We need the right wall of the fan cabinet in a mobile welding table. It carries the filter cabinet above and closes the air space. Measure from its lower front corner, on the outside.

- The wall is 485 high and 594 deep, welded to a base plate below. A deck lies under its top edge, and a back sheet laps inside its rear edge.
- Three M8 joint bolts come down at the top, 18 in from the outside, at 87, 297 and 507 to the rear.
- A 255 × 214 control plate is centred 408 to the rear and 191 up, with M4 screws on 235 × 194. It needs a sealing land at least 15 wide round its opening.
- The switch box behind has flanges that reach 555 to the rear.
- An M20 cable gland sits at 568 to the rear, 28 up.
- The front castor's swivel axis is 48 ahead of the wall, and its wheel trails by 29, so it can stand 77 ahead. A 5 mm gusset, 110 high, is welded to the front flange and leads the castor's load into the wall. Inside, a welded 3 mm angle, 56 high, backs each lower corner; the rear one has a hole for the gland.

A front corner may carry 2.0 kN. Use is indoors, in grinding dust; 400 a year.

The wall is both skin and column, so one folded sheet does both jobs. I use 1.5 mm DC01, laser cut, folded and powder coated.

Flanges of 30 mm turn inward at the front, top and rear. At the front corner, 30 mm of flange and 30 mm of wall share the 2.0 kN: 2,000 / (60 × 1.5) = 22 MPa. With the wheel 77 mm ahead, the load also brings a moment of 2,000 × 77 = 154,000 N·mm. The gusset spreads it over 110 mm of the wall's front edge: 6 × 154,000 / (1.5 × 110²) = 51 MPa. Together that is at most 73 MPa, and DC01 can be counted on for 140. The gusset stands beside the fold, not in line with the wall, so it also bends the flange there, which these sums leave out. Load a front corner of the first cabinet with 2.0 kN, its wheel turned forward; the flange must keep no dent. The rear flange's bend begins 591 mm from the front, 36 mm behind the switch box's flanges. The top flange takes the joint bolts in 9 mm holes. The foot stays plain for welding to the base.

The control opening is 215 × 174 mm with 8 mm corners, which leaves a land of 20 mm under the plate. The sheet is too thin to tap, so four 5.4 mm holes take pressed-in M4 nuts. The gland has a 20.5 mm hole.

The model, in build123d:

```python
"""Fan side right. x = 0 is the table's middle, y runs to the rear, and z runs up from the wall's foot.
The brief's corner lies at x 332, y -278, z 0. PANEL_AT and GLAND_AT give y and the height above the workshop floor."""

from collections import namedtuple
from math import radians, sin, tan
from build123d import *

SHEET = 1.5
SEAM = 0.2  # between folded edges that are welded
CLEAR = {4: 4.5, 5: 5.5, 6: 6.6, 8: 9, 10: 11}
CLINCH = {4: (5.4, 7.9, 2), 5: (6.4, 8.7, 2), 6: (8.7, 11, 4)}  # hole, body, height
CASTOR_H = 82
BASE_T = 6
HALF_W = 332
FRONT_Y = -278
BACK_Y = 316
MID_Y = (FRONT_Y + BACK_Y) / 2
FAN_Z = CASTOR_H + BASE_T
FAN_H = 485
JAMB = 30
TOP_FLANGE = 30
JOINT_BOLTS = [(x, MID_Y + y) for x in (-314, 314) for y in (-210, 0, 210)]
PANEL_AT, PANEL_SIZE, PANEL_SCREW_INSET = (130, 279), (255, 214), 10
PANEL_SCREWS = [(PANEL_AT[0] + a * (PANEL_SIZE[0] / 2 - PANEL_SCREW_INSET), PANEL_AT[1] + b * (PANEL_SIZE[1] / 2 - PANEL_SCREW_INSET)) for a in (-1, 1) for b in (-1, 1)]
GLAND_AT = (290, 116)
GLAND_HOLE = 20.5
PANEL_WINDOW = (215, 174)
PANEL_WINDOW_R = 8
X = Vector(1, 0, 0)
Z = Vector(0, 0, 1)


def aim(point, way):
    """The place at a point whose z runs along way."""
    return Plane(point, z_dir=way).location


def corners(u0, u1, v0, v1):
    """A rectangle whose sides are LOW, RIGHT, HIGH and LEFT, in that order."""
    return [(u0, v0), (u1, v0), (u1, v1), (u0, v1)]


LOW, RIGHT, HIGH, LEFT = range(4)
Leg = namedtuple("Leg", "length turn short", defaults=(90, (None, None)))


def flange(root, legs, spans, t):
    """Folds that follow each other. root has x along the edge, y off the sheet and z through it; a span is the start and end of the bend, of the flat's root and of its tip."""
    solids = []
    for k, (leg, (bend, foot, tip)) in enumerate(zip(legs, spans)):
        hinge = Axis(root.from_local_coords((0, 0, 2 * t if leg.turn > 0 else -t)), root.x_dir * (1 if leg.turn > 0 else -1))
        section = Face(Wire.make_polygon([root.from_local_coords((x, 0, z)) for x, z in corners(*bend, 0, t)]))
        solids.append(Solid.revolve(section, abs(leg.turn), hinge))
        root = Plane(hinge.position + (root.origin - hinge.position).rotate(Axis((0, 0, 0), hinge.direction), abs(leg.turn)), root.x_dir, root.z_dir.rotate(Axis((0, 0, 0), root.x_dir), leg.turn))
        flat = leg.length - 2 * t * (1 if k == len(legs) - 1 else 2)
        outline = [(foot[0], 0), (foot[1], 0), (tip[1], flat), (tip[0], flat)]
        solids.append(Solid.extrude(Face(Wire.make_polygon([root.from_local_coords(p) for p in outline])), root.z_dir * t))
        root = Plane(root.from_local_coords((0, flat)), root.x_dir, root.z_dir)
    return solids


def folded(plane, outline, flanges, t=SHEET):
    """A sheet whose outside lies on plane, in outside sizes, with flanges {side: legs} folded toward the plane's z.
    Flanges that meet close corner to corner for the weld, and their lips are mitred."""
    points, n = [Vector(p) for p in outline], len(outline)
    ways = [(points[(k + 1) % n] - points[k]).normalized() for k in range(n)]
    back = [2 * t * (k in flanges) for k in range(n)]
    turns = [radians(ways[k - 1].get_angle(ways[k])) for k in range(n)]
    web = [points[k] + (ways[k] * back[k - 1] - ways[k - 1] * back[k]) / sin(turns[k]) for k in range(n)]
    with BuildPart() as part:
        with BuildSketch(plane):
            Polygon(*web, align=None)
        extrude(amount=t)
        for side, legs in flanges.items():
            spans = []
            for k, leg in enumerate(legs):
                ends = []
                for corner, neighbour, way, short in ((side, (side - 1) % n, 1, leg.short[0]), ((side + 1) % n, (side + 1) % n, -1, leg.short[1])):
                    end = ((web[corner] if short is None else points[corner]) - web[side]).dot(ways[side]) + way * (short or 0)
                    other, slope = flanges.get(neighbour, []), tan(turns[corner] / 2)
                    if short is None and other and k == 0:
                        ends.append((end + way * SEAM, *[end - way * (t * slope - SEAM / 2)] * 2))
                    elif short is None and other and leg.turn > 0:
                        mitre = (leg.length - 2 * t) * slope * (len(other) > k)
                        ends.append((end + way * SEAM, end + way * SEAM, end + way * (SEAM + mitre)))
                    else:
                        ends.append((end, end, end))
                spans.append(list(zip(*ends)))
            add(flange(Plane(plane.from_local_coords(web[side]), plane.origin - plane.from_local_coords(ways[side]), plane.z_dir), legs, [[(-a, -b) for a, b in span] for span in spans], t))
    return part.part


def drill(points, way, d, depth=4):
    """Holes through the sheet at these points."""
    with Locations(*[aim(p, way) for p in points]):
        Hole(d / 2, depth)


LEFT_WALL = Plane.YZ.offset(-HALF_W)


def cabinet_side(height, foot):
    """The left wall, flanged inward at front, top and rear, and at the foot if that is bolted down."""
    flanges = {LEFT: [Leg(JAMB)], HIGH: [Leg(TOP_FLANGE)], RIGHT: [Leg(JAMB)]} | ({LOW: [Leg(foot)]} if foot else {})
    with BuildPart() as part:
        add(folded(LEFT_WALL, corners(FRONT_Y, BACK_Y, 0, height), flanges))
        drill([(x, y, z) for x, y in JOINT_BOLTS for z in [height] + [0] * bool(foot)], Z, CLEAR[8])
    return part.part


with BuildPart() as part:
    add(mirror(cabinet_side(FAN_H, None), Plane.YZ, mode=Mode.PRIVATE))
    with BuildSketch(Plane.YZ.offset(HALF_W)):
        with Locations((PANEL_AT[0], PANEL_AT[1] - FAN_Z)):
            RectangleRounded(*PANEL_WINDOW, PANEL_WINDOW_R)
    extrude(amount=-SHEET, mode=Mode.SUBTRACT)
    drill([(HALF_W, y, z - FAN_Z) for y, z in PANEL_SCREWS], X, CLINCH[4][0])
    drill([(HALF_W, GLAND_AT[0], GLAND_AT[1] - FAN_Z)], X, GLAND_HOLE)

result = part.part
```
